This pinion takes 0.19 N·m at stall from a brass hub and passes it to a bronze wheel in a small servo, turning at about 710 rpm on a fixed, hardened 2 mm pin in grease. With zero at the hub's top face, the hub offers a 5.0 mm bore through a web 1.65 mm thick, fixed thrust faces lie at −1.85 and +2.65 mm and should leave 0.2 mm of end play, and the bronze wheel (28 teeth, module 0.4, shift −0.1, thinned by 0.01 mm) stands 8.8 mm away from 0.55 to 2.55 mm. The wheel turns 1.75 times slower, backlash is to be 0.03 mm, and the customer's yearly 50,000 servos take one each.

Between thrust faces 4.5 mm apart, 0.2 mm of play leaves a length of 4.3 mm: 2.5 mm of teeth and a 1.8 mm spigot. The spigot passes right through the web and grips over 1.35 mm, between the chamfers.

The ratio gives 16 teeth, and a shift of +0.1 matches the wheel's −0.1 at 8.8 mm centres. The tooth roots measure 5.48 mm and the spigot 5.03. The hob can therefore run out over the spigot, and a full ring of shoulder remains to rest on the hub. The spigot is ground to 0.03 mm over the hub's bore.

At stall the teeth carry 0.19 / 0.0032 = 59 N, and the bore slides on a hardened pin. Both call for a hard surface on a tough core: 16MnCr5, hobbed and case-hardened. The bore is reamed to 2.02 mm, with a wider lead-in below, where it goes onto the pin.

CAD program (FreeCAD, mm):

```python
"""Second pinion. Its spigot is pressed into the second wheel's hub from above."""

import math
import FreeCAD as App
import Part
from FreeCAD import Vector

LEAD_IN, EDGE_BREAK = 0.3, 0.15  # the chamfer that guides a fit together, and the one on its mate
PRESSURE_ANGLE = 20
SECOND_PINION = {"teeth": 16, "module": 0.4, "shift": 0.1, "thinning": 0.02, "face": 2.5}
PIN_BORE = 2.02
PRESS = 0.03  # each pinion over the bore of its wheel
SECOND_SPIGOT_L, SECOND_BORE = 1.8, 5.0


def tip_d(gear):
    return gear["module"] * (gear["teeth"] + 2 + 2 * gear["shift"])


def root_d(gear):
    return gear["module"] * (gear["teeth"] - 2.5 + 2 * gear["shift"])


def polar(r, angle):
    return Vector(r * math.cos(angle), r * math.sin(angle), 0)


def spline(points):
    curve = Part.BSplineCurve()
    curve.interpolate(points)
    return curve.toShape()


def teeth(gear):
    """The outline of a spur gear, with one tooth on +x."""
    angle = math.radians(PRESSURE_ANGLE)
    pitch_d = gear["module"] * gear["teeth"]
    tip, root, base = tip_d(gear) / 2, root_d(gear) / 2, pitch_d / 2 * math.cos(angle)
    thick = gear["module"] * (math.pi / 2 + 2 * gear["shift"] * math.tan(angle)) - gear["thinning"]
    involute = lambda a: math.tan(a) - a
    half = lambda r: thick / pitch_d + involute(angle) - involute(math.acos(min(base / r, 1)))
    foot = root + 0.25 * gear["module"]  # the root is rounded below this
    radii = [foot + (tip - foot) * k / 4 for k in range(5)]
    pitch = 2 * math.pi / gear["teeth"]
    edges = []
    for k in range(gear["teeth"]):
        mid = k * pitch
        edges.append(spline([polar(r, mid - half(r)) for r in radii]))
        edges.append(Part.Arc(*[polar(tip, mid + a) for a in (-half(tip), 0, half(tip))]).toShape())
        edges.append(spline([polar(r, mid + half(r)) for r in reversed(radii)]))
        edges.append(Part.Arc(polar(foot, mid + half(foot)), polar(root, mid + pitch / 2),
                              polar(foot, mid + pitch - half(foot))).toShape())
    return Part.Face(Part.Wire(edges))


def turned(*points):
    """A turned shape about Z, from the (diameter, z) points of its half section."""
    outline = [Vector(d / 2, 0, z) for d, z in points]
    section = Part.Face(Part.makePolygon(outline + outline[:1]))
    return section.revolve(Vector(0, 0, 0), Vector(0, 0, 1), 360)


def pin_bore(bottom, top):
    """A pinion's running bore, which goes onto its pin from above."""
    return turned((0, bottom), (PIN_BORE + 2 * LEAD_IN, bottom), (PIN_BORE, bottom + LEAD_IN),
                  (PIN_BORE, top - EDGE_BREAK), (PIN_BORE + 2 * EDGE_BREAK, top), (0, top))


d, end = SECOND_BORE + PRESS, -SECOND_SPIGOT_L
pinion = teeth(SECOND_PINION).extrude(Vector(0, 0, SECOND_PINION["face"]))
spigot = turned((0, end), (d - 2 * LEAD_IN, end), (d, end + LEAD_IN), (d, 0), (0, 0))
pinion = pinion.fuse(spigot).removeSplitter()
pinion = pinion.cut(pin_bore(end, SECOND_PINION["face"]))

result = pinion
Part.show(result)
```
